Design the rear end of a quadcopter's body, which holds the battery plug and two folding antennas; 2,000 a year, used in sun. Heights count from the ground, y aft from the body's middle. The lower deck is 43.8 mm wide, its top is at z 98 and it ends at y 125; the top deck spans z 134 to 137 and ends at y 106. The side walls between the decks end at y 94.8. M3 screws come through both decks at x ±16.5, y 99.5.

The plug goes in from below at y 117, facing up at z 137. It needs a 3 mm panel, an opening that clears its 15.5 x 8.1 mm shroud and two M2.5 screws 20.5 mm apart. The antennas' feet bear on planes at x ±24, each with an M4 stud at z 76.6, at y 141.9 on the left and 128.4 on the right. Their hinges are at x ±31.3, z 83, y 148.5 and 135. The blades, 128 x 12.8 x 8.4 mm, stand raked 44° above level and fold inward across the body.

Plug, antennas and both decks meet here at different angles, which suits one ASA moulding better than an assembly of plates. The roof is 3 mm thick, as the plug asks, and continues the top deck's surface.

Two fins run down outside the lower deck to carry the antenna studs. They are 1.5 mm thick at the bottom edge and thicken upward with 0.6° of draft. Both are notched so that the folded blades can lie across the tail, one behind the other. The notches weaken the fins, so a rib runs outside each below them, and an ear guards each antenna's root. A fall flat on the side can still break a fin.

Between the decks, a column on each side takes a heat-set insert at both ends, so one pair of columns serves all four screws. A cross plate carries the back wall down on the left and stops short of the left fin.

The part in FreeCAD (millimetres):

```python
"""Tail. A cap over the lower deck's end. Each of its two fins carries one antenna, and is notched for both to fold across it."""

from math import cos, radians, sin, tan

import FreeCAD as App
import Part
from FreeCAD import Vector

PLATE_T = 3
ARM_T = 7
THRUST_T = 0.5
MID_Z, LEVEL_STEP = 116, 28
HINGE_GAP = ARM_T + 2 * THRUST_T
FLOOR_Z = MID_Z - LEVEL_STEP / 2 - HINGE_GAP / 2
ROOF_Z = MID_Z + LEVEL_STEP / 2 + HINGE_GAP / 2
DECK_Z = ROOF_Z + PLATE_T
WALL = 2
BLEND = 0.9
DRAFT = 1
LEAST_DRAFT = 0.6
INSERT_D = 4
TAIL_Y = 95
DECK_END = 106
FLOOR_END = 125
SEAM = 0.2
TAIL_SCREW = (16.5, 99.5)
SOCKET_Y = 117
SOCKET_PITCH = 20.5
TAIL_HALF, TAIL_WALL, TAIL_SHOULDER, TAIL_CAP, TAIL_CHEEK, FIN_FOOT = 24, 1.5, 124, 21.5, 20.8, 67.5
EAR_PLAN, FIN_RIB = [(22.6, 148), (36, 155.2), (35, 157), (22.6, 150.5)], (127, 150.5, 27)
TAIL_FACET, CROSS_PLATE = ((TAIL_CAP, 117, DECK_Z), (TAIL_HALF, 127.5, 127.5), (7, 127.5, DECK_Z)), (3, 19.6, 68.7)
ANTENNA_YS = (148.5, 135)
ANTENNA_Z = 83
ANTENNA_RAKE = 44
ANTENNA_T = 8.4
ANTENNA_ROOT = 5
ANTENNA_PLAY = 0.6
MOUNT_STUD = (4, 5)
MOUNT_STUD_AT = -9.2

FLAT = App.Placement()
ALONG = App.Placement(Vector(), App.Rotation(Vector(-1, 0, 0), Vector(0, 0, 1), Vector(0, 1, 0)))
ACROSS = App.Placement(Vector(), App.Rotation(Vector(0, 1, 0), Vector(0, 0, 1), Vector(1, 0, 0)))


def outline(corners, offset=0, plane=FLAT):
    """A closed wire through corners (x, y) or (x, y, radius), at an offset of a plane."""
    spots, bends, edges = [plane.multVec(Vector(c[0], c[1], offset)) for c in corners], [], []
    for k, p in enumerate(spots):
        r = corners[k][2] if len(corners[k]) > 2 else 0
        if not r:
            bends.append((p, p, p))
            continue
        a, b = (spots[k - 1] - p).normalize(), (spots[(k + 1) % len(spots)] - p).normalize()
        half = a.getAngle(b) / 2
        bends.append((p + a * (r / tan(half)), p + (a + b).normalize() * (r / sin(half) - r), p + b * (r / tan(half))))
    for (start, middle, end), following in zip(bends, bends[1:] + bends[:1]):
        if (start - end).Length > 1e-6:
            edges.append(Part.Arc(start, middle, end).toShape())
        if (following[0] - end).Length > 1e-6:
            edges.append(Part.LineSegment(end, following[0]).toShape())
    return Part.Wire(edges)


def inset(corners, by):
    """Anticlockwise corners moved inward, with their radii."""
    moved = []
    for k, (u, v, *r) in enumerate(corners):
        before, after = corners[k - 1], corners[(k + 1) % len(corners)]
        a = Vector(u - before[0], v - before[1], 0).normalize()
        b = Vector(after[0] - u, after[1] - v, 0).normalize()
        step = by / (1 + a.dot(b))
        convex = a.x * b.y - a.y * b.x > 0
        radius = [r[0] - by if convex else r[0] + by] if r else []
        moved.append((u - (a.y + b.y) * step, v + (a.x + b.x) * step, *radius))
    return moved


def both(half):
    """The corners of one side, followed by their mirror images in x."""
    return half + [(-c[0], *c[1:]) for c in half[::-1] if c[0]]


def about_x(half):
    """The corners of one side, followed by their mirror images in y."""
    return half + [(c[0], -c[1], *c[2:]) for c in half[::-1]]


def pair(x, *rest):
    return [(x, *rest), (-x, *rest)]


def polar(r, angle, centre=(0, 0)):
    return centre[0] + r * cos(radians(angle)), centre[1] + r * sin(radians(angle))


def patch(xs, ys):
    """A rectangle between two values on each axis."""
    return [(xs[0], ys[0]), (xs[1], ys[0]), (xs[1], ys[1]), (xs[0], ys[1])]


def prism(corners, start, end, plane=FLAT):
    """An outline extruded between two offsets of a plane."""
    return Part.Face(outline(corners, start, plane)).extrude(plane.Rotation.multVec(Vector(0, 0, end - start)))


def drafted(corners, start, end, plane=FLAT, draft=DRAFT):
    """An outline at one offset of a plane, extruded to another and narrowed on the way by the mould's draft."""
    if sum(a[0] * b[1] - b[0] * a[1] for a, b in zip(corners, corners[1:] + corners[:1])) < 0:
        corners = corners[::-1]
    narrow = inset(corners, abs(end - start) * tan(radians(draft)))
    return Part.makeLoft([outline(corners, start, plane), outline(narrow, end, plane)], True, True)


def facet(shape, points, inset=0):
    """Cuts a flat facet through three points, and its mirror image in x. Seen from outside, the points run anticlockwise."""
    a, b, c = (Vector(*p) for p in points)
    normal = (b - a).cross(c - a).normalize()
    for s in (1, -1):
        out = Vector(s * normal.x, normal.y, normal.z)
        place = App.Placement(Vector(s * a.x, a.y, a.z) - out * inset, App.Rotation(Vector(0, 0, 1), out))
        shape = shape.cut(Part.makeBox(400, 400, 200, Vector(-200, -200, 0)).transformed(place.toMatrix()))
    return shape


def blends(shape, spots):
    """Rounds a moulding's inside corners that lie nearest to the given points, and their mirror images in x."""
    chosen = []
    for x, y, z in spots:
        for s in (1, -1) if x else (1,):
            spot = Part.Vertex(s * x, y, z)
            chosen.append(min(shape.Edges, key=lambda e: e.distToShape(spot)[0]))
    return shape.makeFillet(BLEND, chosen)


def insert_holes(spots, z, way, deep):
    """Seats for M3 heat-set inserts in a face that looks along way, narrowed by draft."""
    r = (INSERT_D + 0.04) / 2
    return [Part.makeCone(r, r - deep * tan(radians(LEAST_DRAFT)), deep, Vector(*spot, z), Vector(0, 0, -way)) for spot in spots]


def shroud(grow):
    """The outline of an XT60 plug's shroud, 15.5 x 8.1, with two corners cut off against reversal at its minus pin."""
    return about_x([(7.75 + grow, 4.05 + grow), (-5.25 - 0.4 * grow, 4.05 + grow), (-7.75 - grow, 1.55 + 0.4 * grow)])


def raked(y, along, above=0):
    """The side position along an antenna from its pivot at y, and above its middle."""
    return polar(above, ANTENNA_RAKE + 90, polar(along, ANTENNA_RAKE, (y, ANTENNA_Z)))


def fin_inside(z):
    """Half the width between the tail's fins, which have draft."""
    return TAIL_HALF - TAIL_WALL - (z - FIN_FOOT) * tan(radians(LEAST_DRAFT))


def tail_hull():
    hull = prism(both([(TAIL_HALF, FIN_FOOT - 1), (TAIL_HALF, TAIL_SHOULDER), (TAIL_CAP, DECK_Z)]), 90, 160, ALONG)
    return facet(hull, TAIL_FACET)


(rear, front), back = ANTENNA_YS, FLOOR_END + SEAM + WALL
root, half, lean = -ANTENNA_ROOT - ANTENNA_PLAY, ANTENNA_T / 2 + ANTENNA_PLAY, (DECK_Z - FLOOR_Z) * tan(radians(LEAST_DRAFT))
notches = [raked(rear, -2.5, -half), raked(rear, root, -half), raked(rear, root, half), raked(front, root, -half), raked(front, root, half), (*raked(front, 26, half), 2.5)]
fin = [(DECK_END + SEAM, DECK_Z), (DECK_END + SEAM, 103), (97, 103, 0.8), (124.5, FIN_FOOT, 5), (notches[0][0], FIN_FOOT), *notches, (back + 0.6, 129.3), (back + 0.6, DECK_Z)]
(x, y), (plate_from, plate_to, plate_foot) = TAIL_SCREW, CROSS_PLATE

room = prism(both([(fin_inside(FIN_FOOT - 1), FIN_FOOT - 1), (fin_inside(TAIL_SHOULDER), TAIL_SHOULDER), (TAIL_CAP - 1.5, ROOF_Z)]), 90, 160, ALONG)
room = facet(room, TAIL_FACET, WALL)
room = room.cut(Part.makeBox(60, 160 - (back - 1), DECK_Z - FLOOR_Z, Vector(-30, back - 1, FLOOR_Z)))
room = room.fuse(prism(both([(fin_inside(FIN_FOOT - 1), FIN_FOOT - 1), (fin_inside(DECK_Z), DECK_Z)]), back - 1, 160, ALONG)).removeSplitter()
room = room.cut(prism([(back - WALL, FLOOR_Z), (back, FLOOR_Z), (back + lean, DECK_Z), (back - WALL - lean, DECK_Z)], -30, 30, ACROSS))  # the back wall

tail = prism(fin, -TAIL_HALF, TAIL_HALF, ACROSS).cut(room)
added = [drafted(patch((plate_from, plate_to), (back - WALL, back)), FLOOR_Z, plate_foot, draft=LEAST_DRAFT)]  # carries the back wall on downward, on the left
for s in (1, -1):  # the cheeks between the decks, with columns for the inserts
    # the sharp inside corner at the deck's end opens into a cone with the draft
    cheek = [(TAIL_CHEEK, TAIL_Y + SEAM, 2), (TAIL_CHEEK, DECK_END, 0.005), (23, DECK_END), (23, DECK_END + 2.2), (TAIL_CHEEK - 2, DECK_END + 2.2), (TAIL_CHEEK - 2, y + 4, 1), (x - 4, y + 4, 3.5), (x - 4, TAIL_Y + SEAM, 3.5)]
    added.append(drafted([(s * c[0], *c[1:]) for c in cheek], ROOF_Z, FLOOR_Z, draft=LEAST_DRAFT))
for piece in added:
    tail = tail.fuse(piece).removeSplitter()
tail = tail.common(tail_hull()).removeSplitter()
tail = blends(tail, [(fin_inside(MID_Z), at, MID_Z) for at in (DECK_END + WALL, back - WALL, back)] + [(0, back - WALL, ROOF_Z)])
for z, way in ((ROOF_Z, 1), (FLOOR_Z, -1)):
    for hole in insert_holes(pair(x, y), z, way, (ROOF_Z - FLOOR_Z - WALL) / 2):
        tail = tail.cut(hole)
for s, pivot in zip((1, -1), ANTENNA_YS):
    # the ear that guards the antenna's root
    ear = drafted([(s * u, v) for u, v in EAR_PLAN], 85, FIN_FOOT, draft=LEAST_DRAFT)
    ear = ear.cut(prism([raked(rear, -20, -half), raked(rear, 20, -half), raked(rear, 20, 15), raked(rear, -20, 15)], -40, 40, ACROSS))
    tail = tail.fuse(ear).removeSplitter()
    rib = drafted(patch(FIN_RIB[:2], (FIN_FOOT, FIN_FOOT + WALL + 0.4)), s * (TAIL_HALF - 0.5), s * FIN_RIB[2], ACROSS)  # stiffens the fin below its notches
    tail = tail.fuse(rib).removeSplitter()
    tail = tail.cut(Part.makeCylinder((MOUNT_STUD[0] + 0.2) / 2, TAIL_HALF - 20, Vector(s * 20, *raked(pivot, MOUNT_STUD_AT)), Vector(s, 0, 0)))

# XT60E-M panel plug, put in from below
tail = tail.cut(prism([(u, v + SOCKET_Y) for u, v in shroud(0.25)], ROOF_Z - 1, DECK_Z))
for spot in pair(SOCKET_PITCH / 2, SOCKET_Y):
    tail = tail.cut(Part.makeCylinder(2.7 / 2, PLATE_T + 1, Vector(*spot, ROOF_Z - 1)))
    tail = tail.cut(Part.makeCone(5.7 / 2, 0, 5.7 / 2, Vector(*spot, DECK_Z), Vector(0, 0, -1)))  # 90 degree countersink

result = tail.removeSplitter()
Part.show(result)
```
